Base of a robot's foot, the same for left and right. The left foot stands on the floor. The right one presses a piano's sustain pedal with 60 N, 150 mm ahead of the ankle.

Datum: the point on the underside directly below the ankle.

- Ankle block: stands on the sole, 32 mm long and 86 mm wide, centred 6 mm behind the datum. It has M5 threads 24 mm to each side.
- Pedal lever, right foot only: stands on the sole from about 59 to 23 mm ahead, with M5 threads 52 and 30 mm ahead on the centre line.
- The underside must stay free of screw heads.
- A shoe cover surrounds it, about 99 mm wide inside, from 173 mm ahead to 66 mm behind.
- Indoors. Four a year.

One flat plate serves both feet if it carries both hole patterns; the left foot leaves the lever's two holes empty. I laser-cut it from 4.76 mm 6061-T6.

Pedal force decides the thickness. Ahead of the lever's foot the sole is a cantilever of 150 − 59 = 91 mm, so 60 N gives 5.5 N m. Across 92 mm of width the modulus is 92 × 4.76² / 6 = 347 mm³, and the stress is 16 MPa. The tip gives by about 0.3 mm, small beside a pedal's travel.

The outline is a full oval, 231 mm long and 92 mm wide, from 168 mm ahead to 63 mm behind. It leaves 3 to 6 mm inside the shoe cover.

All four holes are countersunk from below for M5 flat screws, so nothing stands out toward floor or pedal.

The model, in build123d:

```python
"""Sole."""

import math
from bisect import bisect
from itertools import accumulate
from build123d import *

T5 = 4.76
CLEAR = {2.5: 2.9, 3: 3.4, 4: 4.5, 5: 5.5, 6: 6.6, 8: 9, 10: 11}
UP = (0, 0, 1)
DOWN = (0, 0, -1)
FOOT_SEAM = 6
SOLE_SCREWS = [(FOOT_SEAM, y) for y in (-24, 24)]
HORN_SCREWS = [(x, 0) for x in (-52, -30)]
SHOE = [(-1, -52, 52, -176, 69, 2.4, -45), (28, -55, 55, -182, 71, 2.4, -45), (54, -54, 54, -168, 71, 2.4, -40), (73, -50, 50, -135, 69, 2.4, -28), (90, -38, 38, -82, 59, 2.4, -9)]
HANGING = (Align.CENTER, Align.CENTER, Align.MAX)


def sin(degrees):
    return math.sin(math.radians(degrees))


def cos(degrees):
    return math.cos(math.radians(degrees))


def on_z(z, points):
    return [(x, y, z) for x, y in points]


def facing(point, out):
    return Plane(point, z_dir=out).location


def bore(points, out, d, depth, lead=0.0):
    with Locations(*(facing(p, out) for p in points)):
        Cylinder(d / 2, depth, align=HANGING, mode=Mode.SUBTRACT)
        if lead:
            Cone(d / 2, d / 2 + lead, lead, align=HANGING, mode=Mode.SUBTRACT)


def countersunk(points, out, size, depth):
    bore(points, out, CLEAR[size], depth, lead=(2.24 * size - CLEAR[size]) / 2)


def arch(power, count=12):
    """Half a superellipse from (1, 0) over (0, 1) to (-1, 0) at even steps; 2 is an ellipse, 3 is full."""
    fine = [(math.copysign(abs(cos(t)) ** (2 / power), cos(t)), abs(sin(t)) ** (2 / power)) for t in (k * 0.45 for k in range(401))]
    run = [0, *accumulate(math.dist(a, b) for a, b in zip(fine, fine[1:]))]
    spots = [(bisect(run, s := run[-1] * k / count) - 1, s) for k in range(1, count)]
    between = lambda i, t: tuple(a + (b - a) * t for a, b in zip(fine[i], fine[i + 1]))
    return [(1, 0), *(between(i, (s - run[i]) / (run[i + 1] - run[i])) for i, s in spots), (-1, 0)]


def oval(half, front, back, power, mid):
    """A closed outline round x = mid, of two half superellipses."""
    ring = [(mid + back * v, half * u) for u, v in arch(power)[:-1]] + [(mid - front * v, -half * u) for u, v in arch(power)[:-1]]
    return Face(Wire([Edge.make_spline([Vector(p) for p in ring], periodic=True)]))


with BuildPart() as sole:
    extrude(oval(46, 123, 108, SHOE[0][5], SHOE[0][6]), T5, dir=UP)
    countersunk(on_z(0, SOLE_SCREWS + HORN_SCREWS), DOWN, 5, T5)

result = sole.part
```
